This rib closes the inner end of a drone's removable tailplane half. It guides the half onto a joiner tube and a pin that stick out of the fin.

Take the joiner's axis as datum, x forward, in mm. The section is symmetric, 52 thick, with its nose at x = 209 and skins 1.0 thick. Behind, the rib meets the front face of the elevator's web at x = −205.

- Joiner: 25.4 diameter at x = 0. A block 36 wide and 44 high on the rib's outer face takes its load.
- Pin: 8 diameter at x = −110, loaded with up to 100 N.
- Cable plug: 13.8 diameter at x = −55.

Stringers end against the outer face. The half is fitted and removed by hand before and after trips. We need 80 a year.

With 100 N on the pin, 4 mm birch plywood is ample: 100 / (8 × 4) = 3 MPa. It is laser-cut, so the joiner and pin holes keep their 110 mm spacing from piece to piece.

Those two holes have 0.4 mm of clearance. The half then slides on by hand, and the block behind the rib takes the joiner's closer fit. The plug's hole is 14 mm.

The outline lies 1.15 mm under the outside, for the skin and 0.15 mm of adhesive, and is cut off square at the elevator's web.

I lighten only the front, from x = 32 to about 165, with a rim of at least 9 mm. The opening starts 14 mm clear of the 36 mm block. From the joiner back, three holes already share the web, so it stays otherwise solid to carry the pin's load.

The part in FreeCAD (millimetres):

```python
"""Tail rib 1. x runs forward, with the joiner's axis at x = -2110. The sketch's y points up; in the tailplane's frame, y runs along the span."""

import math

import FreeCAD as App
import Part
from FreeCAD import Vector

PLY4 = 4  # birch aircraft plywood
BOND = 0.15  # bond line between a skin and what lies in it
TAIL_SKIN = 1.0
TAIL_ROWS = [(0, -2445, -1889, 53), (876, -2445, -2106, 37)]  # y, rear, front, thickness
TAIL_EDGE = 0.6  # thickness at the trailing edge, above and below
TAIL_JOINER_D, TAIL_JOINER_X = 25.4, -2110
TAIL_PIN_D, TAIL_PIN_X = 8, -2220
TAIL_WAY = -2165
ELEVATOR_CHORD, ELEVATOR_WEB = 107, 19
Y = Vector(0, 1, 0)


def steps(a, b, count):
    return [a + (b - a) * k / count for k in range(count + 1)]


def straight(rows, x):
    """The row at x, on a straight line between the given rows."""
    first, last = rows
    t = (x - first[0]) / (last[0] - first[0])
    return [a + (b - a) * t for a, b in zip(first[1:], last[1:])]


def foil_point(y, t):
    """The tailplane's outside at y; t runs from the trailing edge below (-1) round the nose (0) to the trailing edge above (1)."""
    rear, front, thick = straight(TAIL_ROWS, y)
    u, side = t * t, 1 if t > 0 else -1
    half = 5 * thick * (0.2969 * abs(t) - 0.126 * u - 0.3516 * u ** 2 + 0.2843 * u ** 3 - 0.1036 * u ** 4) + TAIL_EDGE * u
    return Vector(front - u * (front - rear), y, side * half)


def foil_under(y, depth, t):
    """The point at t of the section at y, moved in its plane to lie depth under the surface."""
    inward = (-Y).cross(foil_point(y, t + 1e-3) - foil_point(y, t - 1e-3))
    inward.normalize()
    slope = (foil_point(y + 0.5, t) - foil_point(y - 0.5, t)).dot(inward)
    return foil_point(y, t) + inward * (depth * math.hypot(1, slope))


def foil_z(x, y):
    """The height of the upper side at x, y."""
    rear, front, _ = straight(TAIL_ROWS, y)
    return foil_point(y, math.sqrt((front - x) / (front - rear))).z


def plate(outline, thick):
    """A flat piece, half its thickness to each side of the outline."""
    piece = Part.Face(outline).extrude(Vector(0, 0, thick))
    return piece.translated(Vector(0, 0, -thick / 2))


def rib_outline(y):
    """What the tailplane's skins leave free at y."""
    def point(t):
        p = foil_under(y, TAIL_SKIN + BOND, t)
        return Vector(p.x, p.z, 0)

    values = steps(-0.975, 0.975, 26)
    ways = [(point(v + 2e-3) - point(v - 2e-3)) * (1 / 4e-3) for v in (values[0], values[-1])]
    points = [point(v) for v in values]
    curve = Part.BSplineCurve()
    curve.interpolate(Points=points, Parameters=values, InitialTangent=ways[0], FinalTangent=ways[1])
    return Part.Wire([curve.toShape(), Part.makeLine(points[-1], points[0])])


def lightening(y, rear, front, rim, thick):
    """An opening that follows the section."""
    a, b = foil_z(rear, y) - rim, foil_z(front, y) - rim
    corners = [Vector(rear, -a, 0), Vector(front, -b, 0), Vector(front, b, 0), Vector(rear, a, 0)]
    opening = plate(Part.makePolygon(corners + corners[:1]), thick)
    upright = [e for e in opening.Edges if e.BoundBox.ZLength > thick / 2]
    return opening.makeFillet(0.4 * min(front - rear, 2 * a, 2 * b), upright)


y, thick = 46, PLY4
rib = plate(rib_outline(y + thick / 2), thick)

# The rib ends at the hinge web
web_front = TAIL_ROWS[0][1] + ELEVATOR_CHORD + ELEVATOR_WEB + PLY4
cuts = [Part.makeBox(300, 100, thick, Vector(web_front - 300, -50, -thick / 2))]

for x, d in [(TAIL_JOINER_X, TAIL_JOINER_D + 0.4), (TAIL_PIN_X, TAIL_PIN_D + 0.4), (TAIL_WAY, 14)]:
    cuts.append(Part.makeCylinder(d / 2, thick, Vector(x, 0, -thick / 2)))

cuts.append(lightening(y, TAIL_JOINER_X + 32, straight(TAIL_ROWS, y)[1] - 45, 10, thick))

result = rib.cut(cuts)
Part.show(result)
```
